When a folding drone arm is open, this lever keeps it from dropping while the craft stands on the ground. It turns on a 5 mm pin between ears 14.3 mm apart. From that pin, a fixed 5 mm catch pin lies 27 mm inboard at the same height, between ears 30 mm apart, and the arm's flat top lies 6 mm below. A spring of 8 mm diameter stands 16 mm outboard, with its foot 8 mm below the pin; it gives 13 N at a length of 15 mm. The arm's weight pulls on the catch pin with about 105 N, and several times that in a hard landing. A gloved thumb must release it. Yearly need: 800, for wet and dusty use.

The arm's weight must never open the lever. The hook therefore bears on the catch pin in line with its own pivot, so the pull has no lever to turn it.

I mill it from 6061-T6, 14 mm thick, for 0.3 mm of side play. An arch of 20 mm outside radius carries the hook over the catch pin, with 0.2 mm of play behind the pin and a lip 4.5 mm deep. At the arch's top, 105 N acts about 16 mm off the section's middle; over 14 × 7.7 mm that is 12 MPa, which leaves ample room for hard landings.

The thumb pad is 30 mm wide and reaches 44 mm outboard. The spring sits in an 8.5 mm pocket and closes the lever with 13 N × 16 mm = 0.2 N m. After about 17° the pad's end meets the arm's top, which stops the travel.

CAD program (FreeCAD, mm):

```python
"""Latch. The hook bears on the catch pin in line with its own pivot, so the arm's weight can't open it."""

import math

import FreeCAD as App
import Part
from FreeCAD import Vector

CATCH_X = -7
LATCH_X = 20
LATCH_Z = 29
PIN_D = 5
SLEEVE_TOP = 23
LATCH_W = 14
ARCH_X, ARCH_R, HOOK_DROP, HOOK_PLAY = -17, 20, 4.5, 0.2
PAD_FROM, PAD_TO, PAD_W, PAD_Z, PAD_T = 28, 44, 30, 7, 4
LATCH_SEAT = SLEEVE_TOP - LATCH_Z
SPRING_X = 16
SPRING_L = 15
SPRING_SEAT = 2
SPRING_POCKET = 8.5

grip = CATCH_X - LATCH_X - PIN_D / 2 - HOOK_PLAY
boss = -LATCH_SEAT - 0.5
top = PAD_Z + PAD_T


def side_point(x, z):
    return Vector(x, -LATCH_W / 2, z)


def lines(*points):
    return Part.makePolygon([side_point(x, z) for x, z in points]).Edges


def arc(start, middle, end):
    return Part.Arc(side_point(*start), side_point(*middle), side_point(*end)).toShape()


# The throat is a slot with round ends, centred 1 above and 1 below the pivot
throat_x = ARCH_X - 1.5
throat_r = throat_x - grip
throat_end = throat_x + throat_r
heel_angle = math.acos((-8 - throat_x) / throat_r)
heel = (-8, -1 - throat_r * math.sin(heel_angle))
heel_middle = (throat_x + throat_r * math.cos(heel_angle / 2), -1 - throat_r * math.sin(heel_angle / 2))

arch_end = (ARCH_X + math.sqrt(ARCH_R**2 - top**2), top)
hook_start = (ARCH_X - ARCH_R, 0)

side = lines(hook_start, (grip - 1, -HOOK_DROP), (grip, -HOOK_DROP), (grip, 1))
side.append(arc((grip, 1), (throat_x, 1 + throat_r), (throat_end, 1)))
side += lines((throat_end, 1), (throat_end, -1))
side.append(arc((throat_end, -1), heel_middle, heel))
side += lines(heel, (-8, LATCH_SEAT), (-3, LATCH_SEAT), (0, -boss), (3, -boss + 1), (11, 4), (22, 4), (PAD_FROM, PAD_Z), (PAD_TO, PAD_Z), (PAD_TO, top), arch_end)
side.append(arc(arch_end, (ARCH_X, ARCH_R), hook_start))
latch = Part.Face(Part.Wire(side)).extrude(Vector(0, LATCH_W, 0))

corners = [Vector(arch_end[0], 0, top), Vector(11, 0, 4)]
latch = latch.makeFillet(3.5, [e for e in latch.Edges if any(e.CenterOfMass.distanceToPoint(c) < 0.01 for c in corners)])

latch = latch.cut(Part.makeCylinder((PIN_D + 0.05) / 2, LATCH_W + 2, Vector(0, -LATCH_W / 2 - 1, 0), Vector(0, 1, 0)))
pad = Part.makeBox(PAD_TO - PAD_FROM, PAD_W, PAD_T, Vector(PAD_FROM, -PAD_W / 2, PAD_Z))
latch = latch.fuse(pad).removeSplitter()
latch = latch.cut(Part.makeCylinder(SPRING_POCKET / 2, SPRING_L, Vector(SPRING_X, 0, LATCH_SEAT - SPRING_SEAT)))

result = latch
Part.show(result)
```
